Hold the drive gearmotor of a pallet cart, and let the fitter tension its chain by moving it 2.5 mm either way. 200 a year.

Take the motor's mounting face as x 0, the shaft pointing to +x, and the pad it stands on as z 0, in mm. The shaft's centre is at z 68.5. The motor has a 90 mm square flange, a 70 mm pilot 5 mm long and four M6 screws on a 100 mm circle, put in from the motor's side. The pinion reaches from x 15 to 43 and its chain sweeps a radius of 37. The pad has M8 threads at x 62 and 86, 32 each side of the shaft's line. At peak the chain pulls 2.2 kN sideways, across the shaft.

The chain pulls across the shaft, so an upright plate facing the motor takes that pull in its own plane, where it is stiff. I bend one L from 7.94 mm S235, 98 mm wide. The taut run can be the upper one, 30.5 mm above the shaft's centre, so the moment at the bend is 2.2 kN x 99 mm = 218 N m, only 17 MPa of bending. The foot works harder: it carries that moment to its screws in twist, at about 110 MPa of shear if the pad gives no support, and S235 yields at 136.

The foot runs 102 mm to +x, under the pinion, and its M8 screws lie beyond the pinion's end, where a key reaches them from above. Their holes are slots 9 mm wide that allow 3 mm each way along the chain's pull. Friction holds the setting: four screws at about 15 kN each and 0.15 give 9 kN for a pull through their middle. The chain runs 55 mm from there and also turns the foot, so it would slip at about 4 kN, still well above 2.2.

The pilot hole is 70.5 mm. The M6 holes are tapped in the plate, since the screws come from the motor's side and nuts would sit behind the chain. Laser, brake and tap suit this volume; zinc protects the surfaces.

The model, in CadQuery:

```python
"""Travel motor bracket."""

import cadquery as cq

T2 = 1.9
T3 = 3.04
T5 = 4.76
T6 = 6.35
T8 = 7.94
T13 = 12.7
BEND_R = {T2: 2, T3: 3.5, T5: 5, T6: 8, T8: 10}
CLEAR = {3: 3.4, 4: 4.5, 5: 5.5, 6: 6.6, 8: 9, 10: 11}  # ISO 273
BELLY_Z = T5
FLOOR_Z = BELLY_Z + T3

TRAVEL = dict(z=89, flange=90, pilot=70, pcd=100, screw=6, width=98, foot=(62, 86), foot_y=32)
MOTOR_PAD_Z = FLOOR_Z + T13


def foot_reach(motor):
    return motor["foot"][1] + 16


def foot_screws(motor):
    return [(x, s * motor["foot_y"]) for x in motor["foot"] for s in (-1, 1)]


motor = TRAVEL

reach, centre = foot_reach(motor), motor["z"] - MOTOR_PAD_Z
top = centre + motor["flange"] / 2 + 2

part = (
    cq.Workplane("XZ")
    .polyline([(0, 0), (reach, 0), (reach, T8), (T8, T8), (T8, top), (0, top)])
    .close()
    .extrude(motor["width"] / 2, both=True)
)
part = part.edges("|Y").edges(cq.selectors.NearestToPointSelector((T8, 0, T8))).fillet(BEND_R[T8])
part = part.edges("|Y").edges("<X and <Z").fillet(BEND_R[T8] + T8)

foot_slots = cq.Workplane("XY").pushPoints(foot_screws(motor)).slot2D(6 + CLEAR[8], CLEAR[8], 90).extrude(T8)

flange_holes = (
    cq.Workplane("YZ", origin=(0, 0, centre))
    .circle((motor["pilot"] + 0.5) / 2)
    .polarArray(motor["pcd"] / 2, 45, 360, 4)
    .circle(motor["screw"] / 2)
    .extrude(T8)
)

result = part.cut(foot_slots).cut(flange_holes)
```
